- Holds the mains inlet, key switch and data socket at the back of a laboratory instrument, and stays in place when the rear cover comes off.
- Datum: deck surface, mid-width, outer face of the rear cover at deck level. Seen from behind, x runs right; heights follow the cover's slope.
- Rear cover: 3 mm thick, leaning 2.75° inward toward its top. Its window is 180 × 62 mm, centred 48 mm up. Two M4 cover screws at x ±104, 48 up.
- Deck: two M4 threads at x ±100, 18 mm inside the datum.
- All 48 up: C14 inlet at x 62, cut-out 27.5 × 47.5 mm, two M3 screws 40 mm apart; key switch Ø19 at x 0; round socket Ø16 at x −60.
- M4 earth stud at x 25, 28 up; the supply is 100 V.
- Power supply terminals, 145 mm above the deck, must stay open to a screwdriver.
- Loads: plugging, unplugging, turning the key. 30 a year.

Three connectors have to stay wired and fixed while the cover around them is removed. They therefore sit on their own panel, an angle of 2 mm 5052-H32, cut flat with all its openings and bent once. That suits 30 a year.

The bend closes to 87.25°, so the upright leaf follows the cover's 2.75° lean and lies against its inside. The connectors then come through the window square to the cover.

The foot's screws are at x ±100, beyond the inlet, so a screwdriver reaches them from above. Pressed-in nuts at x ±104 take the cover's lower screws, and two M3 ones take the inlet's; none has to be held from inside.

The leaf ends 92 mm above the deck, well under the supply's terminals at 145 mm. Being metal beside a mains inlet, the panel has a Ø4.5 hole for an earth stud of its own.

The part in CadQuery (millimetres):

```python
"""Connector panel."""

import math
import cadquery as cq

CLEARANCE = {2: 2.4, 2.5: 2.9, 3: 3.4, 4: 4.5, 5: 5.5, 6: 6.6, 8: 9}
CLINCH = {3: (6.3, 1.5, 4.2), 4: (7.9, 2, 5.4)}  # body, its height, shank
BASE_REAR = 216
SIDES = (-1, 1)
HOOD_T = 3
HOOD_LEAN = 2.75  # degrees, rear cover
LEAN = math.tan(math.radians(HOOD_LEAN))
HOOD_BACK = cq.Plane(
    origin=(0, 0, 0), xDir=(-1, 0, 0), normal=(0, 1, LEAN)
)  # seen from behind: x to the right, y up from the deck
WINDOW_UP = 48
SHEET = 2
BEND = 2
PANEL_W, PANEL_H, PANEL_FOOT = 230, 92, 178
PANEL_SCREWS = [(side * 100, 198 - BASE_REAR) for side in SIDES]
PANEL_NUTS = [(side * 104, WINDOW_UP) for side in SIDES]
INLET_X = 62
INLET_CUT = (27.5, 47.5)
INLET_PITCH = 40
KEY_SWITCH_D = 19
SOCKET_X = -60
SOCKET_D = 16
PANEL_EARTH_AT = (25, 28)


def inside_hood(z, depth):
    """The point (y, z) at a depth below the outer face of the rear cover."""
    return -z * LEAN - depth * math.hypot(1, LEAN), z


# Section of the bent sheet, its top edge square to the leaning face
foot = PANEL_FOOT - BASE_REAR
tip = SHEET / 2 * math.sin(math.radians(HOOD_LEAN))
outer_corner = inside_hood(0, HOOD_T)
inner_corner = inside_hood(SHEET, HOOD_T + SHEET)

panel = (
    cq.Workplane("YZ")
    .polyline([
        (foot, 0),
        outer_corner,
        inside_hood(PANEL_H + tip, HOOD_T),
        inside_hood(PANEL_H - tip, HOOD_T + SHEET),
        inner_corner,
        (foot, SHEET),
    ])
    .close()
    .extrude(PANEL_W / 2, both=True)
    .edges("|X")
    .edges(cq.selectors.NearestToPointSelector((0, *outer_corner)))
    .fillet(BEND + SHEET)
    .edges("|X")
    .edges(cq.selectors.NearestToPointSelector((0, *inner_corner)))
    .fillet(BEND)
)

screw_holes = (
    cq.Workplane("XY")
    .pushPoints(PANEL_SCREWS)
    .circle(CLEARANCE[4] / 2)
    .extrude(SHEET)
)

openings = (
    cq.Sketch()
    .push([(INLET_X, WINDOW_UP)])
    .rect(*INLET_CUT)
    .reset()
    .vertices()
    .fillet(2)
    .reset()
    .push([(INLET_X + side * INLET_PITCH / 2, WINDOW_UP) for side in SIDES])
    .circle(CLINCH[3][2] / 2)
    .reset()
    .push([(0, WINDOW_UP)])
    .circle(KEY_SWITCH_D / 2 + 0.1)
    .reset()
    .push([(SOCKET_X, WINDOW_UP)])
    .circle(SOCKET_D / 2 + 0.1)
    .reset()
    .push(PANEL_NUTS)
    .circle(CLINCH[4][2] / 2)
    .reset()
    .push([PANEL_EARTH_AT])
    .circle(CLEARANCE[4] / 2)
    .reset()
)

result = panel.cut(screw_holes).cut(
    cq.Workplane(HOOD_BACK).placeSketch(openings).extrude(-2 * HOOD_T)
)
```
